Between a sprung steel plate and a fixed one, this disc stops a motor's shaft: 234 N squeezes it, and it must hold at least 2.5 N m dry and hot, then run free when the plates part by 0.15 mm. It slides on a steel hub that is 22 mm square, turned down to 27 mm over the corners, and turns with it. Screw heads that pass it at assembly limit it to 48.5 mm diameter; the fixed plate is 2.9 mm thick with a 36 mm hole, and spacers between the plates will be made to suit whatever thickness is chosen. Rental use means many hard stops, and 3,000 discs are needed a year.

Holding torque grows with radius, so only the outermost band bears, from 40 to 48 mm. With a friction of 0.3, two faces hold 2 × 234 × 0.3 × 0.022 = 3.1 N m. The pressure is 234 / 553 mm² = 0.42 MPa. Inside the band both faces are cut back 0.3 mm, so they can't touch as it wears.

The disc is resin-bonded lining, listed as bakelite, pressed and cured in a mould. Its band is 2.8 mm thick and faced on both sides, since that thickness sets the air gap.

A web so thin would give the hub little to push on. A 33 mm boss, 2 mm long, reaches into the fixed plate's hole and lengthens the square to 4.5 mm. The square is milled 0.08 mm larger than the hub. Its R3 corners begin beyond the hub's flats, so the disc slides without wedging, and a 0.5 mm chamfer helps it on.

The part in build123d (millimetres):

```python
"""Friction disc."""

from build123d import *

LEAD_IN = 0.5
DISC_T = 2.8
DISC_D, DISC_BAND_D, DISC_RELIEF, DISC_BOSS_D, DISC_BOSS_L = 48, 40, 0.3, 33, 2  # only the outer band bears
DISC_PLAY, DISC_CORNER_R = 0.08, 3  # this play lets the hub turn 0.6 degrees in the disc
HUB_AF = 22


def section(points):
    """Half section of a round piece, from (diameter, z) pairs."""
    with BuildSketch(Plane.XZ) as half:
        with BuildLine():
            Polyline(*[(d / 2, z) for d, z in points], close=True)
        make_face()
    return half.sketch


def disc_section(stock=0):
    """The friction band from z = 0, a thinner web, and a boss toward the rear that lengthens the square."""
    back, front, band = DISC_RELIEF, DISC_T - DISC_RELIEF, DISC_BAND_D - 2 * DISC_RELIEF
    return section([(0, -DISC_BOSS_L), (DISC_BOSS_D - 0.6, -DISC_BOSS_L), (DISC_BOSS_D, back), (band, back), (DISC_BAND_D + 2 * stock, -stock), (DISC_D, -stock),
                    (DISC_D, DISC_T + stock), (DISC_BAND_D + 2 * stock, DISC_T + stock), (band, front), (0, front)])


def disc_square(grown=0):
    with BuildSketch(Plane.XY.offset(-DISC_BOSS_L)) as square:
        RectangleRounded(HUB_AF + DISC_PLAY + 2 * grown, HUB_AF + DISC_PLAY + 2 * grown, DISC_CORNER_R + grown, rotation=45)
    return square.sketch


with BuildPart() as disc:
    revolve(disc_section(), Axis.Z)
    extrude(disc_square(), amount=DISC_BOSS_L + DISC_T, mode=Mode.SUBTRACT)
    chamfer(disc.faces().sort_by(Axis.Z)[0].inner_wires()[0].edges(), LEAD_IN)

result = disc.part
```
